The brush roller of a robot cleaner is a hollow core with a plug in each end. This plug is on the driven end. Depth is in mm from the roller's end face, inward.

- Core: ABS, 21 outside, bore 14.6, starting at depth 2. The joint is permanent.
- Drive: a 5.6 square peg with rounded corners enters 5 deep. Owners pull the roller off it to cut hair away, and push it back on at a slight angle.
- A felt washer, 22 across, sits on the shaft against the hood and rubs on the end face to keep dust from the bearing.
- The bristles sweep a radius of 20. The plug stays well inside that.
- 1,200 rpm; 0.2 N m when jammed.
- Volume: 60,000 a year.

Owners will fit this roller by feel, so the socket is loose: 6.0 square for a 5.6 peg, and 6 deep for the 5 that enter. The roller goes on slightly tilted, and the peg never bottoms.

I mould the plug in ABS because the core is ABS, and solvent cement then joins them. The spigot is 14.5 across and 8 long. At 0.2 N m the cement sees 27 N over some 360 mm², under 0.1 MPa.

The flange is 26 across and 2 thick. It fills the core out to its full length and gives the 22 mm felt a smooth face to rub on, with a margin all round.

From the inner end a shallow hollow, 10 across, leaves a 1.5 floor behind the socket. The thickest places left are the 4.2 mm walls beside the socket's flats.

CAD program (build123d, mm):

```python
"""Drive plug."""

from math import radians, tan
from build123d import *

ADD = Mode.ADD
CUT = Mode.SUBTRACT
ASIDE = Mode.PRIVATE
THIN = 2
DRAFT = 0.6
AXLE_SQUARE = 5.6


def rect(x0, x1, y0, y1, r=0):
    with BuildSketch(mode=ASIDE) as sketch:
        with Locations(((x0 + x1) / 2, (y0 + y1) / 2)):
            RectangleRounded(abs(x1 - x0), abs(y1 - y0), r) if r else Rectangle(abs(x1 - x0), abs(y1 - y0))
    return sketch.sketch


def centred(x, y, w, h, r=0):
    return rect(x - w / 2, x + w / 2, y - h / 2, y + h / 2, r)


def grown(outline, by):
    face = Face(outline.face().outer_wire().offset_2d(by, kind=Kind.INTERSECTION))
    return face if face.normal_at().Z > 0 else -face


PLANES = {"z": Plane.XY, "x": Plane.YZ, "y": Plane.XZ}


def prism(outline, a, b, mode=ADD, along="z", draft=DRAFT):
    """Extrudes an outline from a to b; it narrows toward b by the draft, or widens if that is negative."""
    if along == "y":
        a, b = -a, -b
    if draft < 0:
        outline, a, b, draft = grown(outline, abs(b - a) * tan(radians(-draft))), b, a, -draft
    solid = extrude(outline, abs(b - a), taper=draft, mode=ASIDE)
    add(PLANES[along].location * Pos(0, 0, a) * (solid if b > a else solid.mirror(Plane.XY)), mode=mode)


def posts(places, d, a, b, mode=ADD, along="z", draft=DRAFT):
    """Round bosses or holes, d across at a."""
    if along == "y":
        a, b = -a, -b
    frames = [PLANES[along].location * Location(Plane((u, v, a), (1, 0, 0), (0, 0, b - a))) for u, v in places]
    shape = Solid.make_cone(d / 2, d / 2 - abs(b - a) * tan(radians(draft)), abs(b - a)) if draft else Solid.make_cylinder(d / 2, abs(b - a))
    add([frame * shape for frame in frames], mode=mode)


def rod(d, a, b, mode=ADD):
    posts([(0, 0)], d, a, b, mode, "z", 0)


ORIGIN = [(0, 0)]
PEG = 5
CORE_BORE = 14.6


def roller_plug():
    rod(26, 0, THIN)
    posts(ORIGIN, CORE_BORE - 0.06, THIN, THIN + 8)


with BuildPart() as plug:
    roller_plug()
    prism(centred(0, 0, AXLE_SQUARE + 0.4, AXLE_SQUARE + 0.4), 0, PEG + 1, CUT)
    posts(ORIGIN, 10, THIN + 8, PEG + 2.5, CUT)

result = plug.part
```
